- A push key on a dispensing controller: it passes a finger's press to a small switch behind the front.
- Opening in the front: 18.6 x 12.6 mm, in a wall 2.5 mm thick. The key goes in from behind and must not come out forward.
- Switch: its plunger is 3.4 mm across and centred in the opening. At rest its tip lies 1.4 mm behind the wall's inner face. It moves 0.3 mm and needs 5.1 N.
- Neighbouring keys: 24 mm apart across, 16.5 mm up and down.
- The key should stand slightly proud, to be found by touch.
- Handled with gloves, wiped with mild cleaner.
- 1,800 a year, all alike.

At 1,800 a year a small mould pays, and ABS gives a tough key with a clean face. The body is 18 x 12 mm, so it has 0.3 mm of play all round. It is 4.8 mm high and stands 0.9 mm proud of the front.

A rim 21 x 15 mm and 1 mm thick keeps it in: it laps the opening by 1.2 mm on each side. At rest the rim has 0.4 mm to the wall, so the key is not squeezed between wall and switch. Neighbouring rims stay 1.5 mm apart or more.

The key is hollow with 1.2 mm walls, which keeps cooling even. A cross of two ribs, 7 mm long, runs from the roof to the plunger and meets it even when the key sits off centre.

The body's walls and the ribs have 1° of draft, and the gate is at the hidden rim. The ribs are 1.1 mm thick at a 1.2 mm roof, so the first shots must be checked for sink marks on the face.

The model, in build123d:

```python
"""Key. z = 0 rests on the switch's plunger, 1.4 mm behind the wall's inner face; z points to the front."""

from build123d import *

RIGHT = (1, 0, 0)
DOWN = (0, 0, -1)
DRAFT = 1
KEY = (18, 12)


def pads(plane, points, size, radius, depth, mode=Mode.ADD, taper=0):
    """Rounded rectangles, extruded from a plane."""
    with BuildSketch(plane, mode=Mode.PRIVATE) as outline:
        with Locations(*points):
            RectangleRounded(*size, radius)
    extrude(outline.sketch, amount=depth, dir=plane.z_dir, taper=taper, mode=mode)


KEY_H, KEY_WALL, KEY_RIM, KEY_RIB = 4.8, 1.2, 1, (7, 1.1)


def key_room():
    with BuildPart() as room:
        pads(Plane.XY, [(0, 0)], (KEY[0] - 2 * KEY_WALL, KEY[1] - 2 * KEY_WALL), 0.6, KEY_H - KEY_WALL, taper=DRAFT)
        fillet(room.edges().group_by(Axis.Z)[-1], 0.4)
    return room.part


room = key_room()
with BuildPart() as key:
    pads(Plane.XY, [(0, 0)], KEY, 0.6, KEY_H, taper=DRAFT)
    pads(Plane.XY, [(0, 0)], (KEY[0] + 3, KEY[1] + 3), 1, KEY_RIM)
    add(room, mode=Mode.SUBTRACT)
    for size in (KEY_RIB, KEY_RIB[::-1]):  # a cross of ribs presses the switch
        pads(Plane(origin=(0, 0, KEY_H - KEY_WALL), x_dir=RIGHT, z_dir=DOWN), [(0, 0)], size, 0.3, KEY_H - KEY_WALL, taper=DRAFT)

result = key.part
```
